- Joins two lengths of a conveyor's side wall, end to end, from the inside. Four joints to a machine, 40 a year.
- Datum: the seam, at the wall's mid-height.
- The walls are 3 mm thick, with 9 mm holes 18 mm to each side of the seam and 45 mm above and below the datum.
- Flat room inside the wall: 152 mm high. The moving chain's edge is 15.7 mm from the wall's inner face.
- The bolts must go in from outside, as the chain blocks any tool inside.
- Bending at the seam: about 130 N m with the conveyor full.
- One joint also takes the conveyor's earth lead, on an M5 screw.
- Spilt drink gets in here.

Nobody can hold a nut behind the chain, so the plate itself has to be the nut. It is 8 mm thick, which gives each M8 bolt a full 8 mm of thread and still leaves 7.7 mm to the chain.

The four threads match the walls' holes, 36 × 90 mm apart. The upper and lower bolts share the bending as a couple: 130 N m/0.09 m = 1.4 kN each, which an M8 joint can hold by clamping. The plate sees only 130,000/(8 × 130²/6) = 6 MPa, or 7 MPa with the earth screw's hole taken out.

At 70 × 130 mm it leaves 17 mm from the bolts to the ends and fits the 152 mm flat with room to spare. An M5 thread, 55 mm from the middle, takes the earth lead. Every plate has it, so all four are the same part. They are laser-cut from 304, then drilled and tapped, with 3 mm corner radii.

The model, in CadQuery:

```python
"""Splice plate."""

import cadquery as cq

SPLICE_EARTH = 55
SPLICE, SPLICE_BOLTS = (70, 130, 8), (36, 90)

corner = 3

result = (
    cq.Workplane("XY")
    .box(*SPLICE, centered=(True, True, False))
    .edges("|Z")
    .fillet(corner)
    .faces(">Z")
    .workplane(origin=(0, 0, 0))
    .rarray(*SPLICE_BOLTS, 2, 2)
    .hole(8)
    .faces(">Z")
    .workplane(origin=(0, 0, 0))
    .pushPoints([(0, SPLICE_EARTH)])
    .hole(5)
)
```
